- Toggle link between the piston and a jaw of an air gripper; each jaw has two.
- Datum: the piston's cross pin, hardened, 3 mm. With the jaws shut, the jaw's 3 mm pin lies 5.5 mm ahead of it and 11 mm to the side.
- The links of both jaws share the cross pin side by side, and each has a slot 1.6 mm wide between its neighbours.
- Up to 84 N along the link; it swings with every grip, three million times a year, with no oil but the mist in the air.
- It must slip over pins that are already fixed.
- 1,200 a year.

Wear in two small holes decides this part. At 84 N a 3 mm pin presses on 1.5 mm of plate with about 19 MPa, which is modest, but it rubs almost dry millions of times. Wear plate of 450 HB is bought hard, so nothing has to be hardened after cutting and the link stays flat.

It is laser-cut as a plain slot shape, 6.4 mm wide, with 1.7 mm of metal round each hole. The holes are then reamed in a jig to 3.05 mm, enough to slip over fixed pins. Their centres are 12.3 mm apart, from 5.5 and 11 mm.

At 1.5 mm the plate leaves 0.1 mm in its slot. It has no front or back, so all four in a gripper are the same and cannot be fitted wrongly.

The model, in FreeCAD:

```python
"""Link."""

import math

import FreeCAD as App
import Part
from FreeCAD import Vector

LINK_T = 1.5
PIN_PLAY = 0.05
ROD_PIN_X = 265.5
PIVOT = (284, 6)
JAW_TAIL = (-13, 5)
KNUCKLE = (PIVOT[0] + JAW_TAIL[0], PIVOT[1] + JAW_TAIL[1])
LINK_L = math.hypot(KNUCKLE[0] - ROD_PIN_X, KNUCKLE[1])

r = 6.4 / 2
outline = Part.Wire([
    Part.LineSegment(Vector(0, -r, 0), Vector(LINK_L, -r, 0)).toShape(),
    Part.Arc(Vector(LINK_L, -r, 0), Vector(LINK_L + r, 0, 0), Vector(LINK_L, r, 0)).toShape(),
    Part.LineSegment(Vector(LINK_L, r, 0), Vector(0, r, 0)).toShape(),
    Part.Arc(Vector(0, r, 0), Vector(-r, 0, 0), Vector(0, -r, 0)).toShape(),
])
link = Part.Face(outline).extrude(Vector(0, 0, LINK_T))

for x in (0, LINK_L):
    link = link.cut(Part.makeCylinder((3 + PIN_PLAY) / 2, LINK_T, Vector(x, 0, 0)))

result = link
Part.show(result)
```
